The lever turns with an actuator's shaft and ends its 90 degree swing by landing on two fixed set screws. Origin on the shaft's axis at the lower end of its flat; y points out of the flat at one end of the swing.

At that end the first screw's tip, 2.3 mm across, meets the lever at (12.6, 2.5), 1.3 up, pointing to -y. The shaft then turns 90 degrees clockwise, seen from above, and the second screw meets it at (-12.6, 2.5). Each end can be trimmed by 5 degrees.

The shaft is 5 g6 with its flat 2 mm from the axis, 12.5 long; leave at least 5 of that free at the top. A separate plate, pulled in by two M2.5 x 6 screws at x ±5.25, bears on the flat. It is 16 long in x, 6 high and 2.5 thick. Loads are 0.059 N m steady and 1.0 mJ a blow. 1,500 a year.

The screws lie on opposite sides of the shaft but the swing is only 90 degrees, so one arm cannot serve both. I give the lever two arms square to each other. Each is 5 wide, which puts its side at the 2.5 mm contact line, and 14 long, which reaches past the outer edge of the screw tip at 13.7. Webs at 45 degrees tie them to the hub, with 1.6 mm inside corners left by the cutter.

Steady air torque presses the screw with only 0.059/0.0126 = 4.7 N. The repeated blows on a small tip decide the material: pre-hardened 42CrMo4, milled and nickel plated, with no heat treatment afterwards to move the reamed bore.

The lever is 6 thick and leaves 6.5 of the flat free. Its clamp face is cut at 1.8 from the axis, which opens the bore. That is 0.2 short of the flat, so the plate presses on the shaft and not on the lever. The threads are 4.1 deep for 3.3 of screw.

CAD program (OpenSCAD, mm):

```openscad
// Lever. Its underside lies at z = 0.

$fn = 96;
eps = 0.01;

M2_5 = [2.5, 0.45];
DRILL_POINT = 140;
LEAD_IN = 0.3;
EDGE_BREAK = 0.2;
ARM_L = 14;
ARM_W = 5;
LEVER_T = 6;
HUB_HALF = 8;
LEVER_BORE_D = 5;
ARM_HALF = ARM_W / 2;
LEVER_CORNERS = [[-HUB_HALF, ARM_HALF], [-HUB_HALF, -ARM_HALF], [-ARM_HALF, -HUB_HALF], [-ARM_HALF, -ARM_L], [ARM_HALF, -ARM_L],
                 [ARM_HALF, -HUB_HALF], [HUB_HALF, -ARM_HALF], [ARM_L, -ARM_HALF], [ARM_L, ARM_HALF]];
WEB_R = 1.6;  // inside corners left by the cutter
CLAMP_FACE_Y = 1.8;  // leaves 0.2 to the plate, which so bears on the flat
CLAMP_FACE_HALF = 8.5;
CLAMP_SCREW_X = 5.25;
CLAMP_TAP_DEPTH = 4.1;
SIDES = [1, -1];

// Diameter of the tap drill.
function core_d(thread) = thread[0] - thread[1];

// Full-diameter depth of the drilling under a blind thread.
function drill_depth(thread, depth) = depth + 1.5 * thread[1] + 0.05;

// Height of a drill's point.
function point_h(d) = d / 2 / tan(DRILL_POINT / 2);

// Diameter of the chamfer at a tapped hole.
function mouth_d(thread) = thread[0] + thread[1] / 2;

// Unit normal of the edge from a to b, to its left.
function normal(a, b) = [a.y - b.y, b.x - a.x] / norm(b - a);

// Points of the outline at corner p between edges with inward normals m and n:
// a sharp outside corner, or an arc in an inside corner.
function corner(p, m, n, inset) =
    let (miter = (m + n) / (1 + m * n),
         turn = atan2(cross(m, n), m * n),
         start = atan2(m.y, m.x),
         steps = round($fn * abs(turn) / 360))
    turn > 0
        ? [p + inset * miter]
        : [for (i = [0:steps])
              let (a = start + turn * i / steps)
              p - WEB_R * miter + (WEB_R + inset) * [cos(a), sin(a)]];

// Two arms square to each other, along +x and -y, webbed to the hub.
function lever_section(inset = 0) =
    let (c = LEVER_CORNERS, n = len(c))
    [for (k = [0:n - 1])
        let (before = c[(k + n - 1) % n], after = c[(k + 1) % n])
        each corner(c[k], normal(before, c[k]), normal(c[k], after), inset)];

// The lever's section as a plate, with both rims chamfered.
module lever_plate() {
    levels = [[0, EDGE_BREAK], [EDGE_BREAK, 0], [LEVER_T - EDGE_BREAK, 0], [LEVER_T, EDGE_BREAK]];  // z, inset
    n = len(lever_section());
    top = (len(levels) - 1) * n;
    polyhedron(
        points = [for (l = levels) for (p = lever_section(l[1])) [p.x, p.y, l[0]]],
        faces = [
            [for (i = [0:n - 1]) i],
            [for (i = [n - 1:-1:0]) top + i],
            for (k = [0:len(levels) - 2]) for (i = [0:n - 1])
                let (j = (i + 1) % n)
                [k * n + i, (k + 1) * n + i, (k + 1) * n + j, k * n + j]
        ],
        convexity = 6);
}

// The room of a blind tapped hole, down from z = 0: chamfer, thread and drilling.
module tapping(thread, depth) {
    r = thread[0] / 2;
    core = core_d(thread) / 2;
    mouth = mouth_d(thread) / 2;
    deep = drill_depth(thread, depth);
    rotate_extrude()
        polygon([[0, eps], [mouth, eps], [mouth, 0], [r, r - mouth], [r, -depth], [core, -depth], [core, -deep],
                 [0, -deep - point_h(2 * core)]]);
}

module bore() {
    r = LEVER_BORE_D / 2;
    rotate_extrude()
        polygon([[0, -eps], [r + LEAD_IN, -eps], [r + LEAD_IN, 0], [r, LEAD_IN],
                 [r, LEVER_T + eps], [0, LEVER_T + eps]]);
}

module lever() {
    difference() {
        lever_plate();
        bore();
        // clamp face, which opens the bore
        translate([-CLAMP_FACE_HALF, CLAMP_FACE_Y, -eps])
            cube([2 * CLAMP_FACE_HALF, ARM_W, LEVER_T + 2 * eps]);
        for (s = SIDES)
            translate([s * CLAMP_SCREW_X, CLAMP_FACE_Y, LEVER_T / 2])
                rotate([-90, 0, 0])
                    tapping(M2_5, CLAMP_TAP_DEPTH);
    }
}

lever();
```
